Design the inner wall of a small rover's left flank. Datum: midway between its two bogie pivots, y aft, z up, in mm; angles run from aft towards up.

- Pivot housings enter from inside at y ±110, z 0: 26 mm spigot, four M3 on a 36 mm circle, the first at 35 degrees (front) and 55 (rear).
- Each bogie's 4 mm stop pin passes through at radius 26 and must be stopped at -40 and -8 degrees (front), 160 and 220 (rear).
- Cross bars end inside, M3, at (-157.7, 3.7), (±82, -25) and (145.9, 3.6).
- A rail outside takes M2.5 at (-94, 24), (-10, 24), (74, 24), (-160, 17), (130, 22.5) and (-9, -27).
- An M2.5 screw, 3 mm long under its head, goes in from inside at (-188, -1) and threads into this wall alone.
- The frame above is flat at z 28, then follows arcs: R120 about (-122.5, -92), R90 about (112, -62).
- The bogies run 1 mm off the outer face. The front one's 15 mm round end rises to (-181.5, -8.8) and needs shielding.

A landing puts 12.7 N m into a housing and 715 N on a stop pin. Five a year.

The plate is flat and full of holes, so I laser-cut the outline, bores and slots from 6061 and then drill and countersink from the outer face.

With a bogie 1 mm away, no screw head may stand proud where it swings. An M3 countersink goes 1.7 mm deep, and 3.04 mm of plate leaves 1.4 mm under it. The landing moment pulls about 290 N on the worst housing screw, which that seat bears.

The housing bores are 26.2 mm, an easy fit on the spigots. The stop slots are 4.6 mm wide, and their round ends are the stops themselves. The pin's 715 N on 3.04 x 4 mm gives 59 MPa.

The top edge follows the frame. At the front I end the outline in an 18 mm radius about the raised axle, so the plate still covers the bogie's 15 mm end. The lower edge lies at z -31. The small hole in the front tip is tapped M2.5; its 3 mm screw ends within the 3.04 mm plate, clear of the bogie.

CAD program (build123d, mm):

```python
"""Left side plate, lying flat: x is the brief's y, y is its z, and z runs outward from the inner face."""

from itertools import pairwise
from math import acos, atan2, cos, degrees, hypot, radians, sin, sqrt, tan
from build123d import *

SHEET_T = 1.21
PLATE_T = 3.04
BAR = 9.525
PITCH = {2: 0.4, 2.5: 0.45, 3: 0.5, 4: 0.7, 8: 1.25}
CLEAR = {2: 2.4, 2.5: 2.9, 3: 3.4}
SUNK = {2.5: 5.6, 3: 6.72}  # ISO 10642 heads
TYRE_D = 92
AXLE_SPAN = 115
PIVOT_SPAN = 220
SWING = 30
SWINGS = [(-SWING, 2), (-SWING, SWING)]  # front and rear; the front's inner wheel rises so little that the tyres stay 2 mm apart
PIVOTS = (-PIVOT_SPAN / 2, PIVOT_SPAN / 2)
MODULE = 1
PINION_TEETH = 20
IDLER_TEETH = 24
SHAFT_DROP = 7
FIRST_MESH = MODULE * (PINION_TEETH + IDLER_TEETH) / 2
LEG = 2 * FIRST_MESH + MODULE * IDLER_TEETH
LEG_ANGLE = degrees(acos(AXLE_SPAN / 2 / LEG))


def on_leg(side, distance):
    return side * distance * cos(radians(LEG_ANGLE)), -SHAFT_DROP - distance * sin(radians(LEG_ANGLE))


def turned_by(point, angle):
    c, s = cos(radians(angle)), sin(radians(angle))
    return point[0] * c - point[1] * s, point[0] * s + point[1] * c


def ring_of(diameter, count, start=0):
    return [turned_by((diameter / 2, 0), start + 360 * k / count) for k in range(count)]


AXLES = [on_leg(side, LEG) for side in (-1, 1)]
AXLE_DROP = -AXLES[1][1]
HOUSING_D = 26
HOUSING_SCREWS = ring_of(36, 4, 45)
STOP_R = 26
STOP_ANGLE = -10
STOP_D = 4
STOP_SLOT_W = 4.6
STOP_MIDDLES = (STOP_ANGLE, 180 - STOP_ANGLE)  # where the front and the rear pin stand when their bogies are level
HULL_PITCH = 27
PAN_POSE = -22
SIDE_TOP, SIDE_LOW, SIDE_CORNER_R = 28, -31, 15
FENDER_R, FRONT_ARC_R, REAR_ARC_R, REAR_ARC_Y, REAR_END_R, REAR_END_Z = 18, 120, 90, 112, 14, -5
SIDE_FOOT = (-135, 130)
AXLE_UP = turned_by(AXLES[1], SWING)
MID_Y = -10  # middle of the upper hull
RAIL_LOBE = (-74, 3.5)
RAIL_TOE = (-37, -27)
SKIN_SCREWS = [*[(MID_Y + 28 * k, 24) for k in range(-4, 5)], (-133, 23), (-160, 17), (130, 22.5), (-9, -27), (9, -27), (113, 24.5), RAIL_LOBE, RAIL_TOE]
PLATE_SCREWS = [SKIN_SCREWS[k] for k in (1, 4, 7, 10, 11, 12)]
FENDER_SCREW = (-188, -1)  # the bogie swings behind it, so it sits in the plate alone
FRAME_TOP = 58
CHIN_ANGLE = 35
DECK_Z = FRAME_TOP + SHEET_T
BELLY_ENDS = [(-118.5, CHIN_ANGLE, 70.5), (129, 55, 50.5)]  # y of the bend, angle and length of the slope
FLOOR_Z = SIDE_LOW + SHEET_T
BARS_Y, BARS_UP = (-82, 82), (52, 38)
POST_L = 32
SHELF_Z = FLOOR_Z + POST_L
STANDOFF_L = 6
BOARD_Z, BOARD_T = SHELF_Z + STANDOFF_L, 1.6
BOARD_AT = (0, -24)
PORTS = {  # sockets on the main board
    "battery": (-29, -48), "right power": (-37, 48), "left power": (37, 48), "right signal": (-10.5, 37), "left signal": (10.5, 37),
    "receiver": (-15, 24), "charger": (-46, -40), "tilt": (45, 2), "head": (45, -9), "pan": (45, -21), "video": (45, -39),
    "stop": (8, -50), "main switch": (22, -50), "video switch": (33, -50),
}
RECEIVER, RECEIVER_AT = (35, 20, 12), (0, 108)
PAN_Y = 43
SERVO = (40, 20, 36.6)  # standard servo: holes at 48 x 10, 25-tooth spline
SERVO_AXIS = 10
SERVO_BOOT = (3, 4, 3.5)
SERVO_BOOT_DOWN = 32
HORN_H = 7
YOKE_X = 38.5
TILT_Z = 67
WIRE_Z = 20
WIRE_HOLE_Z = 33.5
CHEEK_WAY = (26.8, 37)
CHEEK_GROOVE_Z = 63
PAD_X = 38
TILT_SERVO_X = PAD_X + HORN_H


def band(*circles):
    """The face inside a band laid anticlockwise round circles (x, y, r); a negative r is a hollow, 0 a corner."""
    normals = []
    for (x0, y0, r0), (x1, y1, r1) in zip(circles, circles[1:] + circles[:1]):
        lean = max(-1, min(1, round((r0 - r1) / hypot(x1 - x0, y1 - y0), 12)))
        normals.append(degrees(atan2(y1 - y0, x1 - x0) - acos(lean)))

    def on(circle, angle):
        return Vector(circle[:2]) + Vector(turned_by((circle[2], 0), angle))

    edges = []
    for k, circle in enumerate(circles):
        start, end = normals[k - 1], normals[k]
        sweep = (end - start) % 360 if circle[2] > 0 else -((start - end) % 360)
        if circle[2]:
            edges.append(Edge.make_three_point_arc(on(circle, start), on(circle, start + sweep / 2), on(circle, end)))
        here, there = on(circle, end), on(circles[(k + 1) % len(circles)], end)
        if (there - here).length > 1e-4:
            edges.append(Edge.make_line(here, there))
    return Face(Wire(edges))


def section(outline):
    """The half section of a turned outline, to be revolved about z."""
    return Face(Wire.make_polygon([(d / 2, 0, z) for d, z in outline]))


class Bore(BasePartObject):
    """A hole down from the current location, in stages of (diameter, depth)."""

    def __init__(self, *stages, lead=0.0, point=False):
        outline, top = [(0, 0), (stages[0][0] + 2 * lead, 0)], -lead
        for d, depth in stages:
            outline += [(d, top), (d, -depth)]
            top = -depth
        outline.append((0, top - point * stages[-1][0] / 2 / tan(radians(59))))
        super().__init__(Solid.revolve(section(dict.fromkeys(outline)), 360, Axis.Z), mode=Mode.SUBTRACT)


class Countersunk(Bore):
    """A clearance hole for an ISO 10642 screw."""

    def __init__(self, thread, depth):
        super().__init__((CLEAR[thread], depth), lead=(SUNK[thread] - CLEAR[thread]) / 2)


def front_arc():
    y, z = PIVOTS[0] - AXLE_UP[0], AXLE_UP[1]
    centre_z = SIDE_TOP - FRONT_ARC_R
    return y + sqrt((FRONT_ARC_R - FENDER_R) ** 2 - (z - centre_z) ** 2), centre_z, FRONT_ARC_R


def side_outline():
    """Outline of a side member; the sketch's x is the hull's y."""
    rear = (REAR_ARC_Y, SIDE_TOP - REAR_ARC_R, REAR_ARC_R)
    end_y = REAR_ARC_Y + sqrt((REAR_ARC_R - REAR_END_R) ** 2 - (REAR_END_Z - rear[1]) ** 2)
    feet = [(y, SIDE_LOW + SIDE_CORNER_R, SIDE_CORNER_R) for y in SIDE_FOOT]
    return band(*feet, (end_y, REAR_END_Z, REAR_END_R), rear, front_arc(), (PIVOTS[0] - AXLE_UP[0], AXLE_UP[1], FENDER_R))


def arc_slot(centre, radius, start, end, width):
    """A slot with round ends along an arc, from one angle anticlockwise to the other."""

    def at(r, angle, ahead=0):
        return Vector(centre) + Vector(turned_by((r, ahead), angle))

    half, middle = width / 2, (start + end) / 2
    arcs = [[at(radius + side * half, angle) for angle in (start, middle, end)] for side in (-1, 1)]
    arcs += [[at(radius - half, angle), at(radius, angle, way * half), at(radius + half, angle)] for angle, way in ((start, -1), (end, 1))]
    return Face(Wire([Edge.make_three_point_arc(*arc) for arc in arcs]))


def belly_slope(end):
    """Plane of the belly's outer face at the front (0) or rear (1): y runs up the slope from the bend, z into the hull."""
    y, angle, _ = BELLY_ENDS[end]
    return Pos(0, y, SIDE_LOW) * Rot(0, 0, 180 * (1 - end)) * Rot(angle, 0, 0)


BAR_SEATS = [*[Pos(0, y, FLOOR_Z) for y in BARS_Y], *[belly_slope(end) * Pos(0, BARS_UP[end], SHEET_T) for end in (0, 1)]]
BAR_ENDS = [tuple((seat * Pos(0, 0, BAR / 2)).position)[1:] for seat in BAR_SEATS]
PLATE_SUNK = [*BAR_ENDS, *[(y + u, v) for y, middle in zip(PIVOTS, STOP_MIDDLES) for u, v in (turned_by(at, middle) for at in HOUSING_SCREWS)]]


def side_plate_sketch():
    """The inner wall of a side member."""
    play = degrees((STOP_SLOT_W - STOP_D) / 2 / STOP_R)
    with BuildSketch() as sketch:
        add(side_outline())
        for y, middle, (back, on) in zip(PIVOTS, STOP_MIDDLES, SWINGS):
            add(arc_slot((y, 0), STOP_R, middle + back + play, middle + on - play, STOP_SLOT_W), mode=Mode.SUBTRACT)
        with Locations([(y, 0) for y in PIVOTS]):
            Circle(HOUSING_D / 2 + 0.1, mode=Mode.SUBTRACT)
    return sketch.sketch


SERVO_MID_Z = TILT_Z - SERVO_AXIS
HULL = Pos(0, 0, TYRE_D / 2 + AXLE_DROP + PIVOT_SPAN / 2 * sin(radians(HULL_PITCH))) * Rot(X=HULL_PITCH)
DECK = HULL * Pos(Z=DECK_Z)
TURRET = DECK * Pos(Y=PAN_Y) * Rot(Z=PAN_POSE)


def way(frame, direction=(0, 0, 1)):
    return [round(v, 6) for v in (frame * Pos(direction)).position - frame.position]


cables = []
BOARD_TOP = BOARD_Z + BOARD_T
LANE_Z, WIRE_D = 28.5, 1.2  # leads cross the boards 5 mm under the pan gears
SERVO_WIRES = ("red", "white", "black")  # supply, pulse and ground


def cable(d, colour, through):
    cables.append({"d": d, "finish": f"{colour} rubber", "through": through})


def laid(d, *stretches, aside=(0, 0, 0)):
    """A stretch in straights and bends of three diameters, along corners as (body, frame, corners); aside is a wire's place in its bundle."""
    corners = [(body, (frame * Pos(at)).position) for body, frame, points in stretches for at in points]
    headings = [(there - here).normalized() for (_, here), (_, there) in pairwise(corners)]
    aside = Vector(way(stretches[0][1], aside))
    radius, through = 3 * d + aside.length, [[corners[0][0], corners[0][1] + aside, headings[0]]]
    for (body, corner), (before, after) in zip(corners[1:], pairwise(headings)):
        angle = before.get_angle(after)
        reach = radius * tan(radians(angle / 2))
        through.append([body, corner - before * reach + aside, before])
        aside = aside.rotate(Axis((0, 0, 0), before.cross(after)), angle)
        through.append([body, corner + after * reach + aside, after])
    return through + [[corners[-1][0], corners[-1][1] + aside, headings[-1]]]


def lead(d, colour, *stretches, start=()):
    cable(d, colour, [*start, *laid(d, *stretches)])


def port(name, *corners, z=LANE_Z, pin=(0, 0)):
    """The end of a lead: along some corners in the hull, and from that height down into its socket on the main board."""
    x, y = map(sum, zip(PORTS[name], BOARD_AT, pin))
    return "hull", HULL, [*corners, (x, y, z), (x, y, BOARD_TOP)]


receiver = HULL * Pos(*RECEIVER_AT, FLOOR_Z + RECEIVER[2] / 2)
along = [(-27, 92, -15), (-36, 78, -15), (-51.7, 56, -22), (-51.7, 16, -22), (-51.7, 16, LANE_Z)]
for colour, at in zip(SERVO_WIRES, ring_of(1.4, 3)):
    cable(WIRE_D, colour, laid(WIRE_D, ("hull", receiver, [(-RECEIVER[0] / 2, 0, 0), (-27, 0, 0)]), port("receiver", *along), aside=(0, *at)))


def down_spindle(name, side, lane_x):
    """Through a yoke, over the turntable, down the hollow spindle, where the wires twist, and in a loop aft to the main board."""
    x, y = 2.2 * side, PORTS[name][1] + BOARD_AT[1]
    across = [(side * YOKE_X, 0, WIRE_HOLE_Z), (side * YOKE_X, 0, WIRE_Z), (x, 0, WIRE_Z)]
    u, v = turned_by((x, 0), PAN_POSE)
    loop = [(u, PAN_Y + v, LANE_Z), (x, 92 - x, LANE_Z), (lane_x, 92 - x, LANE_Z), (lane_x, y + 12, LANE_Z)]
    return ("turret", TURRET, across), port(name, *loop)


boot = (TILT_SERVO_X + SERVO_BOOT_DOWN, SERVO_MID_Z + SERVO[0] / 2 + SERVO_BOOT[0])
beside, under = (SERVO[1] + CHEEK_WAY[0]) / 4, WIRE_HOLE_Z + 2
in_cheek = [(boot[0], 0, boot[1]), (boot[0], 0, boot[1] + 4.5), (boot[0], beside, boot[1] + 4.5), (boot[0], beside, CHEEK_GROOVE_Z)]
in_cheek += [(47.5, beside, CHEEK_GROOVE_Z), (47.5, beside, under), (47.5, 0, WIRE_HOLE_Z)]
for colour, at in zip(SERVO_WIRES, ring_of(1.4, 3)):
    cable(WIRE_D, colour, laid(WIRE_D, ("turret", TURRET, in_cheek), *down_spindle("tilt", 1, 47), aside=(*at, 0)))
in_cheek = [(-54, 0, TILT_Z), (-54, 0, WIRE_HOLE_Z)]


def thread(d, start, end, male=False, pitch=None):
    return {"male": male, "d": d, "pitch": pitch or PITCH[d], "from": start, "to": end}


side = 1

with BuildPart() as plate:
    extrude(side_plate_sketch(), PLATE_T)
    with Locations(Plane.XY.offset(PLATE_T)):
        with Locations(PLATE_SUNK):
            Countersunk(3, PLATE_T)
        with Locations(PLATE_SCREWS):
            Bore((CLEAR[2.5], PLATE_T))
        with Locations(FENDER_SCREW):
            Bore((2.5, PLATE_T))
    if side < 0:
        mirror(about=Plane.XY.offset(PLATE_T / 2), mode=Mode.REPLACE)

result = plate.part
```
